Once per turn, a rotary table must show a proximity sensor where home is. This piece is the target that the sensor sees. Datum: the midpoint between its two screws on the table's flat, which stands 56.3 mm from the table axis; heights are from there.

- Screws: two M2.5, 12 mm apart on a level line.
- The flat is 17.8 mm wide and runs from -3.5 to +4.5 mm. Above and below it the table's rim stands 0.7 mm proud.
- The sensor is fixed to a pad by screws 76 mm from the table axis. The target should sweep just inside that, at 70 to 73 mm.
- The pad's top is at -7 mm and must not be touched.
- The fixture face is at +8 mm; stay below it.
- Speed 100 rpm, no working load, oil mist. Fingers may come near, so it should give way rather than crush.
- 1,000 a year.

A strip of sheet does this with no machining. It is laser cut from 0.91 mm stainless 304, which needs no coating in oil mist, and bent twice. An inductive sensor sees this steel from less far than plain steel, so the gap has to be set closer.

The foot is 17 mm wide and 6.2 mm high, so it lies wholly on the flat, with two 2.9 mm holes. From it a strip 5 mm wide rises to 4.8 mm, runs outward and turns down. Its outer face sweeps at 72 mm. The tip ends at -6.2 mm, 0.8 mm above the pad.

Both bends have a 1 mm inside radius. The outside of the first one curves away from the flat early enough to clear the proud rim above it. At this width and thickness the strip bends before it can crush a finger, and a new one goes on with two screws.

The model, in CadQuery:

```python
"""Home flag. Carries no load, and bends before it can crush a finger. The origin lies on the ring's flat, between the two screws; +X points away from the table axis."""

import cadquery as cq

LEAD = 0.5  # corner radius of the foot
CLEARANCE = {2.5: 2.9, 3: 3.4, 4: 4.5, 5: 5.5}
FLAG_T, FLAG_W, FLAG_BEND = 0.91, 5, 1
FLAG_SWEEP_R, FLAG_TOP, FLAG_TIP = 72, 4.8, -6.2
FLAG_FOOT_W, FLAG_FOOT_TOP, FLAG_FOOT_END = 17, 2.8, -3.4
FLAG_M = 2.5
FLAG_SCREW_GAP = 12
FLAG_SEAT_R = 56.3

reach = FLAG_SWEEP_R - FLAG_SEAT_R
strip = (
    cq.Workplane("XZ")
    .polyline([(0, 0), (FLAG_T, 0), (FLAG_T, FLAG_TOP - FLAG_T), (reach - FLAG_T, FLAG_TOP - FLAG_T), (reach - FLAG_T, FLAG_TIP), (reach, FLAG_TIP),
               (reach, FLAG_TOP), (0, FLAG_TOP)])
    .close()
    .extrude(FLAG_W / 2, both=True)
)
strip = strip.edges("|Y").edges(">>Z[-2]").fillet(FLAG_BEND)
strip = strip.edges("|Y").edges(">Z").fillet(FLAG_BEND + FLAG_T)

foot = (
    cq.Workplane("YZ")
    .center(0, (FLAG_FOOT_TOP + FLAG_FOOT_END) / 2)
    .rect(FLAG_FOOT_W, FLAG_FOOT_TOP - FLAG_FOOT_END)
    .extrude(FLAG_T)
    .edges("|X")
    .fillet(LEAD)
    .faces(">X")
    .workplane(origin=(0, 0, 0))
    .rarray(FLAG_SCREW_GAP, 1, 2, 1)
    .hole(CLEARANCE[FLAG_M])
)

result = strip.union(foot)
```
